This upright screw moves a syringe plunger by way of two bronze nuts with a two-start Tr10 x 4 thread, at up to 900 rpm, in a damp indoor cabinet. Heights are from its lower end: a 6 mm bore pulley sits at 0 to 14 mm with its set screw at 3 mm, a 6 mm bore bearing at 17.5 to 22.5 mm is held from below by a DIN 6799 size 5 clip, the nuts work between 27 and 125.5 mm, and a pair of 6 mm bore bearings starts at 151.75 mm, with rings above it clamped by an M6 lock nut that begins at 173.2 mm and is 7 mm high. The bearing pair takes all thrust, 100 N in duty and 320 N in a stall, when the pulley brings 0.5 N m; both nuts go on from the lower end, and 600 screws are made a year.

Thrust acts only between nuts and upper bearings, while torque enters at the bottom, so each end is sized for its own load.

The screw is turned from 303, which resists damp and cuts cleanly. The thread is cut against the tailstock with spring passes, then polished, because the bronze nuts slide on its flanks.

- A plain 10 mm collar above the thread gives the bearing pair its shoulder.
- Both journals are 6 mm, so the nuts pass over the lower one.
- Reliefs of 7.3 mm, just under the 7.5 mm thread root, let the tool run out. The lower relief also stops the bearing, which the clip holds from below.
- The weakest section in torsion is the 5 mm clip groove: 16 x 500 / (π x 5³) = 20 MPa.
- A flat 0.5 mm deep takes the pulley's set screw, so its burr cannot jam the pulley.

The model, in build123d:

```python
"""Lead screw. Its lower end is at z = 2.5, so each z is 2.5 more than the height from that end."""

import math
from build123d import *

BASE_TOP = 25
BLOCK_Z = (138, 166)
UPPER_BEARING = (6, 19, 6)
SHIM = (6.05, 9, 0.1)  # bore, outside, usual thickness
BEARING_PROUD = 0.3  # the upper bearings stand this far out of their housing, more than their widths vary, so the plate over them always clamps them
BEARING_TOP = BLOCK_Z[1] + BEARING_PROUD
BEARING_Z = BEARING_TOP - 2 * UPPER_BEARING[2]
INNER_RING_Z = BEARING_Z - SHIM[2] / 2
CLIP_D = 5
CLIP_WIDTH = 0.8
CLIP_Z = 19.1
THREAD_D, THREAD_PITCH, LEAD, THREAD_ROOT, THREAD_TIP, THREAD_ANGLE = 10, 2, 4, 7.5, 0.65, 30
SCREW_Z = (2.5, BLOCK_Z[1] + 18)
THREAD_Z, RUN_OUT, COLLAR_Z, RELIEF_D = (26, 133), 3, 140, 7.3
JOURNAL_D = 6
FLAT_R = 2.5
FLAT_TOP = 9
ON_BASE = (Align.CENTER, Align.CENTER, Align.MIN)


def turned(profile):
    """The solid of a half section, given as (radius, z)."""
    return Solid.revolve(Face(Wire.make_polygon([(r, 0, z) for r, z in profile])), 360, Axis.Z)


def thread_grooves(root_r, mouth_r, first, last):
    """One turn of the trapezoidal groove at each pitch; the middle of the first one starts at z = first on +x."""
    mouth = THREAD_TIP + 2 * abs(mouth_r - root_r) * math.tan(math.radians(THREAD_ANGLE / 2))
    section = Face(Wire.make_polygon([(root_r, 0, -THREAD_TIP / 2), (mouth_r, 0, -mouth / 2), (mouth_r, 0, mouth / 2), (root_r, 0, THREAD_TIP / 2)]))
    turn = Solid.sweep(section, Wire([Edge.make_helix(LEAD, LEAD, root_r)]), is_frenet=True)
    return [Pos(0, 0, first + k * THREAD_PITCH) * turn for k in range(int((last - first) / THREAD_PITCH) + 1)]


def make_ring(bore, outside, length):
    with BuildPart() as ring:
        Cylinder(outside / 2, length, align=ON_BASE)
        Hole(bore / 2)
    return ring.part


journal, crest, relief = JOURNAL_D / 2, THREAD_D / 2, RELIEF_D / 2
run_in = crest - relief
with BuildPart() as screw:
    add(turned([(0, SCREW_Z[0]), (journal - 0.5, SCREW_Z[0]), (journal, SCREW_Z[0] + 0.5), (journal, BASE_TOP), (relief, BASE_TOP),
                (relief, THREAD_Z[0]), (crest, THREAD_Z[0] + run_in), (crest, THREAD_Z[1] - RUN_OUT), (relief, THREAD_Z[1]),
                (relief, COLLAR_Z), (crest, COLLAR_Z), (crest, INNER_RING_Z), (journal, INNER_RING_Z),
                (journal, SCREW_Z[1] - 0.7), (journal - 0.7, SCREW_Z[1]), (0, SCREW_Z[1])]))
    add(thread_grooves(THREAD_ROOT / 2, crest + 0.1, THREAD_Z[0] - LEAD, THREAD_Z[1]), mode=Mode.SUBTRACT)
    with Locations((0, 0, CLIP_Z)):
        add(make_ring(CLIP_D, THREAD_D, CLIP_WIDTH), mode=Mode.SUBTRACT)
    with Locations((0, FLAT_R, 0)):  # for the pulley's set screw
        Box(JOURNAL_D, 2, FLAT_TOP, align=(Align.CENTER, Align.MIN, Align.MIN), mode=Mode.SUBTRACT)

result = screw.part
```
